- Closes the lower end of a gripper's air cylinder and stops its piston. One per gripper, 3,000 a year.
- Datum: the upper face of the DIN 472 34 × 1.5 retaining ring it rests on.
- Around it: a 34.05 mm bore with a shoulder at +3.7. An O-ring 31.5 × 1.5 seals there.
- Above: the piston's flat underside must land at +3.9. A screw head in its middle, 8.5 mm across, then reaches down to +0.4. Air enters at the bore's wall above +3.25 and must be able to get under the piston.
- Below: the ring's lugs leave a free circle 24.9 mm across; the host's spigot may come up to -1.5.
- Load: 0.6 MPa, or 546 N on the ring; the piston lands with up to 435 N.
- Workshop staff must be able to draw it out from below against its seal's grip.

Everything here is round and shallow, so I turn it from 6061-T6 bar and hard anodise it, which also protects the face that the piston strikes.

The disc is 33.95 mm across and 3.5 mm thick, so it stays 0.2 mm short of the shoulder and the retaining ring always finds its groove. A raised ring, 15 mm across, stops the piston at 3.9 mm and keeps a 0.4 mm air gap over the rest of the face.

The screw head needs a well 9.2 mm across and 3.8 mm deep, which would leave only 0.1 mm of disc. A 21 mm boss below, 1.2 mm high, brings the floor to 1.3 mm and still fits inside the ring's lugs, clear of the spigot. Two M3 threads in the boss take screws for pulling the cap. They are blind, so they cannot leak. The O-ring groove is 31.6 mm across, for about 20 per cent squeeze once coated.

The part in FreeCAD (millimetres):

```python
"""Cap."""

import math
import FreeCAD as App
import Part
from FreeCAD import Vector

M3 = (3, 0.5, 2.5)
DRILL_POINT = 140
EDGE = 0.3  # usual edge break and lead-in
SEAT_D = 34.05
AIR_GAP = 0.4  # stays between the piston's faces and the chambers' ends
CAP_D, CAP_T, STOP_D = SEAT_D - 0.1, 3.5, 15  # a raised ring on the cap ends the closing stroke
CAP_BOSS_D, CAP_BOSS_H = 21, 1.2  # stands inside the retaining ring, short of the host's spigot
CAP_WELL_D, CAP_WELL_DEPTH = 9.2, 3.8  # takes the head of the piston bolt
PULLER_R, PULLER_THREAD_L, PULLER_DRILL_L = 7.5, 2.5, 3.3  # two blind M3 threads to draw the cap for service
CAP_GROOVE_D = 31.6
CAP_GROOVE_W = 1.9
LAND_EDGE = 0.2


def blind_hole(d, depth, drill_d, drill_depth, mouth_d):
    """The room of a tapped or reamed hole below z = 0, with its chamfer and the drill's point."""
    point = drill_d / 2 / math.tan(math.radians(DRILL_POINT / 2))
    down = Vector(0, 0, -1)
    hole = Part.makeCylinder(d / 2, depth, Vector(0, 0, 0), down)
    return hole.multiFuse([
        Part.makeCone(mouth_d / 2, d / 2, (mouth_d - d) / 2, Vector(0, 0, 0), down),
        Part.makeCylinder(drill_d / 2, drill_depth, Vector(0, 0, 0), down),
        Part.makeCone(drill_d / 2, 0, point, Vector(0, 0, -drill_depth), down),
    ]).removeSplitter()


cap = Part.makeCylinder(CAP_D / 2, CAP_T)
cap = cap.makeChamfer(LAND_EDGE, [e for e in cap.Edges if isinstance(e.Curve, Part.Circle)])
stop = Part.makeCylinder(STOP_D / 2, CAP_T + AIR_GAP)
boss = Part.makeCylinder(CAP_BOSS_D / 2, CAP_BOSS_H, Vector(0, 0, -CAP_BOSS_H))
boss = boss.makeChamfer(EDGE, [e for e in boss.Edges if e.BoundBox.ZMax < -CAP_BOSS_H / 2])
cap = cap.fuse(stop).fuse(boss).removeSplitter()

groove_base = Vector(0, 0, (CAP_T - CAP_GROOVE_W) / 2)
groove = Part.makeCylinder(SEAT_D / 2, CAP_GROOVE_W, groove_base)
groove = groove.cut(Part.makeCylinder(CAP_GROOVE_D / 2, CAP_GROOVE_W, groove_base))
cap = cap.cut(groove)

# Well for the bolt's head inside, puller threads outside
cap = cap.cut(Part.makeCylinder(CAP_WELL_D / 2, CAP_WELL_DEPTH, Vector(0, 0, CAP_T + AIR_GAP - CAP_WELL_DEPTH)))
puller = blind_hole(M3[0], PULLER_THREAD_L, M3[2], PULLER_DRILL_L, M3[0] + EDGE)
puller = puller.rotated(Vector(0, 0, 0), Vector(1, 0, 0), 180)
for side in (-1, 1):
    cap = cap.cut(puller.translated(Vector(side * PULLER_R, 0, -CAP_BOSS_H)))

result = cap.removeSplitter()
Part.show(result)
```
